We need the link between shoulder and elbow of a robot arm, 800 a year. Origin: centre of the shoulder reducer's output face; x to the elbow, z outward.

- Shoulder output: 128 mm across, M14 threads at (±29, ±41) and (0, ±43). Peak 1,029 N m.
- Elbow output at x 650, also at z 0: 100 mm across, M10 threads at (±21, ±29) and (0, ±32) from its centre. Peak 412 N m.
- Under the heads of each row of three output screws lies a steel plate 2 mm thick, 28 wide at the shoulder and 22 at the elbow.
- 35 kg beyond the elbow hangs at z −95.
- Cables enter and leave from outside and run within, between clamps 72 × 40 × 12 at x 125 and 533, y 16, each on two M6 screws 61 apart.
- A fixed shoulder stop is met at radii 82.5 to 107, 24° either side of the 187° direction, down to z −12.5.
- Elbow buffers, 36 × 26, are screwed on by M8 at x 614, y ±86, z 20, each round a steel spacer 16 across that is let in 5.5 deep.
- Both reducers are greased through the link, by M10 × 1 plugs at x −42 and 614, y 0. An earth lead ends on an M5 screw in the shoulder pocket, at (54, 16).
- A 4 mm key sets the zero of each joint, in slots in the inner face at (0, −103) and (650, 79).

Coolant mist; keep within z 75.

The weight beyond the elbow twists the link as well as bending it, so I make it a closed box, which also hides the cables. It is sand cast in A356 over one long core; at 800 a year a pattern is cheaper than a die.

The outline runs from 109 mm radius at the shoulder to 81 at the elbow, with a waist about 148 wide and 50 deep. There the full shoulder peak gives only some 10 MPa, so castable walls of 8 mm, and 9 to 11 at the sides, are enough.

Open pockets at both ends let the screws go in from outside, onto pads 20 mm thick. At peak each M14 passes 3.6 kN by friction. Recesses 3 mm deep centre the link on both outputs.

The inner face stays at z 4; only the recess rims and a cast stop rib with milled ends come further in. Flat pads at y ±86 take the buffers. Four bosses with M6 threads stand on the outer face.

The part in FreeCAD (millimetres):

```python
"""Upper arm."""

import math
import FreeCAD as App
import Part
from FreeCAD import Vector


def polar(radius, angle, z=0.0):
    return Vector(radius * math.cos(math.radians(angle)), radius * math.sin(math.radians(angle)), z)


def both_sides(*points):
    return [(x, side * y) for x, y in points for side in (1, -1)]


UP, DOWN = Vector(0, 0, 1), Vector(0, 0, -1)
PITCH = {5: 0.8, 8: 1.25}
CLEARANCE = {6: 6.6, 10: 11, 14: 15.5}
LEAD_IN = 0.5
STOCK = 3  # on cast faces that are machined
DRAFT = 1.5
UPPER_ARM = 650
J2_RANGE = (-95, 70)
OVERRUN = 2  # degrees from each end of the ranges of J1 to J3 to its stop
RV40_BOLTS = 16
RV40_OUTPUT_D, RV20_OUTPUT_D = 128, 100
RV40_OUTPUT = ((-29, 41), (0, 43), (29, 41))  # one side of each pattern
RV20_OUTPUT = ((-21, 29), (0, 32), (21, 29))
J2_CASE_TURN = 6
SEGMENT_RADII = (81, 108)
SEGMENT_ARC = 140
SEGMENT_ANGLE, SEGMENT_R = J2_CASE_TURN + 3.5 * 360 / RV40_BOLTS, sum(SEGMENT_RADII) / 2
BUFFER_PROUD = 2.5
RIB_RADII, RIB_HEIGHT, RIB_ANGLE = (82.5, 107), 16.5, SEGMENT_ANGLE + 90 - sum(J2_RANGE) / 2
RIB_ARC = 360 - (J2_RANGE[1] - J2_RANGE[0]) - SEGMENT_ARC - 2 * (OVERRUN + math.degrees(BUFFER_PROUD / SEGMENT_R))
ARM_SHOULDER_R, ARM_ELBOW_R, ARM_WAIST_R = 109, 81, 1300
ARM_INNER, ARM_OUTER, ARM_PARTING, ARM_WALL, ARM_FLOOR, ARM_PADS = 4, 65, 12, 8, 16, 20
ARM_GATE = 1.2  # the casting's gate is milled off to a flat this deep
ARM_SPINE = 16  # rib, bosses and cable way lie this far behind the line of the axes
ARM_DISH = (138, 522, 11)  # from, to, depth
ARM_RIB = [(-22, -13.6), (22, -13.6), (3, -0.6, 2), (-3, -0.6, 2)]  # its section, from the outer face
ARM_HUB = [(-120, -120), (34, -120), (104, -33, 6), (117, -33, 4), (117, 65, 4), (104, 65, 6), (-30, 120), (-120, 120)]  # round the J2 pocket
ARM_HOLLOW_END, ARM_CORE_TIP = 562, 6  # the hollow runs on along both sides of the hub, to round tips
ARM_POCKETS = [((0, -2), 84, (66, 14), 50), ((UPPER_ARM - 5, -1), 61, (585, 11), 42)]  # two circles each
ARM_BOSSES = [Vector(x, ARM_SPINE + y, ARM_OUTER + 1) for x, y in both_sides((162, 28), (498, 28))]
ARM_CLAMPS = (125, 533)
ARM_CLAMP_HOLES = [Vector(x, ARM_SPINE + y, ARM_OUTER) for x, y in both_sides(*((x, 30.5) for x in ARM_CLAMPS))]
OUTPUT_SEATS = [(Vector(0, 0, -3), RV40_OUTPUT_D), (Vector(UPPER_ARM, 0, -3), RV20_OUTPUT_D)]
SCREW_PADS = {0: (RV40_OUTPUT, 14, 28), UPPER_ARM: (RV20_OUTPUT, 10, 22)}  # screws, their size, width of the pad
ARM_GREASE_HOLES = [Vector(-42, 0, ARM_PADS), Vector(UPPER_ARM - 36, 0, ARM_PADS)]
BUFFER_X = 614
BUFFER_Y = 86
BUFFER_SPACER = (8.4, 16, 20)
SPACER_SUNK = 5.5
RIB_CROWN, RIB_CROWN_D, RIB_END_CUT = polar(SEGMENT_R, RIB_ANGLE, ARM_INNER - RIB_HEIGHT), 100, 12
ARM_EARTH_HOLE = Vector(54, ARM_SPINE, ARM_PADS)
CLAMP_HALF = (72, 20, 12)


def level(z, x=0.0):
    return App.Placement(Vector(x, 0, z), App.Rotation())


def rounded(corners, at):
    """A closed outline through corners (x, y, rounding), each rounded over this length of its two sides."""
    points = [at.multVec(Vector(c[0], c[1], 0)) for c in corners]
    rounding = [c[2] if len(c) > 2 else 0 for c in corners]
    sides = []
    for k, start in enumerate(points):
        n = (k + 1) % len(points)
        along = (points[n] - start).normalize()
        sides.append((start + along * rounding[k], points[n] - along * rounding[n]))
    edges = []
    for k, (start, end) in enumerate(sides):
        if rounding[k]:
            before = sides[k - 1][1]
            w = math.cos((points[k] - before).getAngle(start - points[k]) / 2)
            middle = (before + start + points[k] * (2 * w)) * (1 / (2 + 2 * w))
            edges.append(Part.Arc(before, middle, start).toShape())
        edges.append(Part.makeLine(start, end))
    return Part.Wire(edges)


def turned(profile, at, way=UP):
    """A solid of revolution about an axis, through corners (radius, height, rounding)."""
    upright = App.Placement(Vector(0, 0, 0), App.Rotation(Vector(1, 0, 0), 90))
    solid = Part.Face(rounded(profile, upright)).revolve(Vector(0, 0, 0), UP, 360)
    return solid.transformed(App.Placement(at, App.Rotation(UP, way)).toMatrix())


def boss(at, diameter, depth, draft=DRAFT, edge=2, way=UP):
    """A drafted round boss that ends at this point."""
    foot = diameter / 2 + depth * math.tan(math.radians(draft))
    return turned([(0, 0), (diameter / 2, 0, edge), (foot, -depth), (0, -depth)], at, way)


def drill(at, diameter, depth, over=0.5, way=UP):
    """A plain hole that goes in from this point, and runs over at its end."""
    return Part.makeCylinder(diameter / 2, depth + 0.5 + over, at + way * 0.5, way * -1)


def tap(at, size, depth, way=UP):
    """A blind thread. The drill runs three pitches past it and leaves its point."""
    r, pitch = size / 2, PITCH[size]
    core = r - pitch / 2
    return turned([(0, 0.5), (r, 0.5), (r, -depth), (core, -depth), (core, -depth - 3 * pitch),
                   (0, -depth - 3 * pitch - 0.36 * core)], at, way)


def bore(at, diameter, depth, way):
    """A fitted seat with a lead-in."""
    r = diameter / 2
    return turned([(0, 0.5), (r + LEAD_IN, 0.5), (r + LEAD_IN, 0), (r, -LEAD_IN), (r, -depth), (0, -depth)], at, way)


def spot_face(at, diameter, height, way=UP):
    """Clears the metal above a point, within a circle."""
    return Part.makeCylinder(diameter / 2, height, at, way)


def mill_slot(floor, length, depth, width=4):
    """A slot along its floor's x axis, open downwards; the length lies between its round ends."""
    x, r = length / 2, width / 2
    outline = Part.Wire([
        Part.makeLine(Vector(-x, -r, 0), Vector(x, -r, 0)),
        Part.Arc(Vector(x, -r, 0), Vector(x + r, 0, 0), Vector(x, r, 0)).toShape(),
        Part.makeLine(Vector(x, r, 0), Vector(-x, r, 0)),
        Part.Arc(Vector(-x, r, 0), Vector(-x - r, 0, 0), Vector(-x, -r, 0)).toShape(),
    ])
    return Part.Face(outline).extrude(Vector(0, 0, -depth - 0.5)).transformed(floor.toMatrix())


def sector(radii, start, arc, corner, z):
    """The outline between two radii and two angles, with round corners."""
    inner, outer = radii
    end = start + arc
    lean_in = math.degrees(math.asin(corner / (inner + corner)))
    lean_out = math.degrees(math.asin(corner / (outer - corner)))
    line_in = math.sqrt((inner + corner) ** 2 - corner**2)
    line_out = math.sqrt((outer - corner) ** 2 - corner**2)

    def round_corner(p, centre, q):
        middle = centre + (p + q - centre * 2).normalize() * corner
        return Part.Arc(p, middle, q).toShape()

    a, b = polar(line_in, start, z), polar(line_out, start, z)
    c, d = polar(outer, start + lean_out, z), polar(outer, end - lean_out, z)
    e, f = polar(line_out, end, z), polar(line_in, end, z)
    g, h = polar(inner, end - lean_in, z), polar(inner, start + lean_in, z)
    return Part.Wire([
        Part.makeLine(a, b),
        round_corner(b, polar(outer - corner, start + lean_out, z), c),
        Part.Arc(c, polar(outer, start + arc / 2, z), d).toShape(),
        round_corner(d, polar(outer - corner, end - lean_out, z), e),
        Part.makeLine(e, f),
        round_corner(f, polar(inner + corner, end - lean_in, z), g),
        Part.Arc(g, polar(inner, start + arc / 2, z), h).toShape(),
        round_corner(h, polar(inner + corner, start + lean_in, z), a),
    ])


def egg(first, r1, second, r2, z, waist=None):
    """The outline round two circles; with a waist, one side is hollowed at that radius."""
    a, b = Vector(first[0], first[1], z), Vector(second[0], second[1], z)
    span, along = (b - a).Length, (b - a).normalize()
    heading = math.degrees(math.atan2(along.y, along.x))
    lean = math.degrees(math.acos((r1 - r2) / span))
    left = polar(1, heading + lean)
    right_a = right_b = polar(1, heading - lean)
    if waist:
        lean = math.degrees(math.acos(((r1 + waist) ** 2 + span**2 - (r2 + waist) ** 2) / (2 * (r1 + waist) * span)))
        right_a = polar(1, heading - lean)
        centre = a + right_a * (r1 + waist)
        right_b = (centre - b).normalize()
        middle = centre - (right_a + right_b).normalize() * waist
        side = Part.Arc(a + right_a * r1, middle, b + right_b * r2).toShape()
    else:
        side = Part.makeLine(a + right_a * r1, b + right_b * r2)
    return Part.Wire([
        side,
        Part.Arc(b + right_b * r2, b + along * r2, b + left * r2).toShape(),
        Part.makeLine(b + left * r2, a + left * r1),
        Part.Arc(a + left * r1, a - along * r1, a + right_a * r1).toShape(),
    ])


def arm_outline(inset, z):
    return egg((0, 0), ARM_SHOULDER_R - inset, (UPPER_ARM, 0), ARM_ELBOW_R - inset, z, ARM_WAIST_R + inset)


def arm_dish(sink=0.0):
    start, end, depth = ARM_DISH
    radius = ((end - start) ** 2 / 4 + depth**2) / (2 * depth)
    return Part.makeCylinder(radius, 300, Vector((start + end) / 2, -150, ARM_OUTER - depth - sink + radius), Vector(0, 1, 0))


def arm_rib(sink=0.0):
    """The rib runs out at both ends of the dish."""
    start, end, _ = ARM_DISH
    at = App.Placement(Vector(start, ARM_SPINE, ARM_OUTER - sink), App.Rotation(Vector(1, 1, 1), 120))
    return Part.Face(rounded(ARM_RIB, at)).extrude(Vector(end - start, 0, 0))


def arm_core(bottom, top):
    core = Part.Face(arm_outline(ARM_WALL + 3, bottom)).extrude(Vector(0, 0, top - bottom))
    hub = Part.Face(rounded(ARM_HUB, level(0))).extrude(Vector(0, 0, 100))
    core = core.cut(hub).cut(Part.makeBox(200, 300, 100, Vector(ARM_HOLLOW_END, -150, 0)))
    corners = sorted([e for e in core.Edges if e.BoundBox.ZLength > 1], key=lambda e: e.CenterOfMass.x)
    return core.makeFillet(ARM_CORE_TIP, corners[:2] + corners[-2:])


def pad_outline(x, points, width, z):
    """A slot along the arc through three screws."""
    (_, low), (_, high), (half, _) = points
    rise, h = high - low, width / 2
    r = (half**2 + rise**2) / (2 * rise)
    spread = math.degrees(math.asin(half / r))
    centre = Vector(x, high - r, z)
    left, middle, right = polar(1, 90 + spread), Vector(0, 1, 0), polar(1, 90 - spread)
    return Part.Wire([
        Part.Arc(centre + left * (r + h), centre + middle * (r + h), centre + right * (r + h)).toShape(),
        Part.Arc(centre + right * (r + h), centre + right * r + polar(h, -spread), centre + right * (r - h)).toShape(),
        Part.Arc(centre + right * (r - h), centre + middle * (r - h), centre + left * (r - h)).toShape(),
        Part.Arc(centre + left * (r - h), centre + left * r + polar(h, 180 + spread), centre + left * (r + h)).toShape(),
    ])


def upper_arm_skin():
    slope = math.tan(math.radians(3))
    skin = Part.makeLoft([arm_outline(abs(z - ARM_PARTING) * slope, z) for z in (ARM_INNER, ARM_PARTING, ARM_OUTER)], True, True)
    skin = skin.makeFillet(5, [e for e in skin.Edges if e.CenterOfMass.z < ARM_INNER + 0.1])
    skin = skin.cut(arm_dish())
    skin = skin.makeFillet(8, [e for e in skin.Edges if e.BoundBox.ZMin > 40 and e.BoundBox.XLength > 5])
    parts = [arm_rib()]
    # bosses for the user's clamps and for the reducers, and the pads of the buffers
    parts += [boss(at, 27, 8, 15, 1) for at in ARM_BOSSES]
    parts += [boss(at + DOWN * 2, diameter + 14, 10, 10, way=DOWN) for at, diameter in OUTPUT_SEATS]
    for side in (1, -1):
        root, top = side * (BUFFER_Y - 20), side * (BUFFER_Y + STOCK)
        parts.append(Part.makeLoft([rounded([(k - 19, root), (19 - k, root), (17 - k, top - side * k, 2), (k - 17, top - side * k, 2)],
                                            level(z, BUFFER_X))
                                    for z, k in ((6, 0.5), (ARM_PARTING, 0), (35, 1))], True, True))
    arc = RIB_ARC + 2 * math.degrees(STOCK / SEGMENT_R)  # rib of the J2 stop
    parts.append(Part.makeLoft([sector((RIB_RADII[0] + k, RIB_RADII[1] - k), RIB_ANGLE - arc / 2 + k, arc - 2 * k, 1.5, z)
                                for z, k in ((ARM_INNER + 4, 0), (ARM_INNER - RIB_HEIGHT - 2, 0.6))], True, True))
    return skin.multiFuse(parts).removeSplitter()


def upper_arm_room():
    roof = ARM_OUTER - ARM_WALL
    room = arm_core(ARM_INNER + ARM_WALL + 0.5, roof).cut(arm_dish(ARM_WALL))
    parts = [arm_rib(ARM_WALL + 1)]  # the rib is hollow, so that the roof keeps one thickness
    for x in (ARM_CLAMPS[0] - 10, ARM_CLAMPS[1] + 12):  # mouths of the cable way
        width = CLAMP_HALF[0] + 9
        mouth = Part.makeBox(90, width, roof - ARM_FLOOR + 1, Vector(x - 45, ARM_SPINE - width / 2, ARM_FLOOR - 1))
        parts.append(mouth.makeFillet(3, [e for e in mouth.Edges if e.BoundBox.XLength > 1 and e.BoundBox.YLength < 1 and e.BoundBox.ZLength < 1]))
    for first, r1, second, r2 in ARM_POCKETS:
        parts.append(Part.makeLoft([egg(first, r1 - k, second, r2 - k, z)
                                    for z, k in ((ARM_FLOOR, 7), (ARM_FLOOR + 1.2, 4.2), (ARM_FLOOR + 4.5, 3), (ARM_OUTER + 6, -0.4))],
                                   True, True))
    room = room.multiFuse(parts).removeSplitter()

    bosses = []
    height = ARM_PADS - ARM_FLOOR + 3
    for x, (points, _, width) in SCREW_PADS.items():
        pad = Part.makeLoft([pad_outline(x, points, width, ARM_FLOOR - 1),
                             pad_outline(x, points, width - 2 * height * math.tan(math.radians(5)), ARM_FLOOR - 1 + height)], True, True)
        bosses += [pad, pad.rotated(Vector(x, 0, 0), UP, 180)]
    bosses += [boss(at + UP * 2, 16, 8, 5, 0) for at in ARM_GREASE_HOLES + [ARM_EARTH_HOLE]]
    bosses.append(boss(Vector(0, 0, ARM_FLOOR + 2), 26, 3, 10, 1))
    for tool in bosses:
        room = room.cut(tool)
    return room


arm = upper_arm_skin().cut(upper_arm_room())

# machined faces
tools = [spot_face(at, diameter + 20, 3, DOWN) for at, diameter in OUTPUT_SEATS]
tools.append(Part.makeBox(50, 300, 200, Vector(ARM_GATE - ARM_SHOULDER_R - 50, -150, -100)))
tools.append(spot_face(Vector(0, 0, ARM_PADS), 134, 4))
tools.append(spot_face(Vector(UPPER_ARM, 0, ARM_PADS), 99, 4))
tools += [spot_face(Vector(BUFFER_X, side * BUFFER_Y, 20), 54, 5, Vector(0, side, 0)) for side in (1, -1)]
tools.append(spot_face(RIB_CROWN, RIB_CROWN_D, 3, DOWN))

# zero marks and the ends of the stop's rib
for x, y in ((0, 6 - ARM_SHOULDER_R), (UPPER_ARM, ARM_ELBOW_R - 2)):
    tools.append(mill_slot(App.Placement(Vector(x, y, ARM_INNER + 5), App.Rotation(UP, 90)), 20, 5))
for side in (1, -1):
    turn = App.Placement(Vector(0, 0, 0), App.Rotation(UP, RIB_ANGLE + side * RIB_ARC / 2))
    floor = turn * App.Placement(Vector(SEGMENT_R, side * RIB_END_CUT / 2, ARM_INNER - 2), App.Rotation())
    tools.append(mill_slot(floor, 28, RIB_HEIGHT - 2, RIB_END_CUT))

# seats and holes
tools += [bore(at, diameter, 3, DOWN) for at, diameter in OUTPUT_SEATS]
for x, (points, size, _) in SCREW_PADS.items():
    tools += [drill(Vector(x + px, py, 0), CLEARANCE[size], ARM_PADS, way=DOWN) for px, py in both_sides(*points)]
tools += [drill(at, 6, 14) for at in ARM_BOSSES]
tools += [drill(at, CLEARANCE[6], ARM_WALL) for at in ARM_CLAMP_HOLES]
tools += [drill(at, 10, ARM_PADS) for at in ARM_GREASE_HOLES]
tools.append(tap(ARM_EARTH_HOLE, 5, 10))
for side in (1, -1):
    way = Vector(0, side, 0)
    tools.append(drill(Vector(BUFFER_X, side * BUFFER_Y, 20), BUFFER_SPACER[1] + 0.1, SPACER_SUNK, 0, way))
    tools.append(tap(Vector(BUFFER_X, side * (BUFFER_Y - SPACER_SUNK), 20), 8, 15, way))

for tool in tools:
    arm = arm.cut(tool)

result = arm.removeSplitter()
Part.show(result)
```
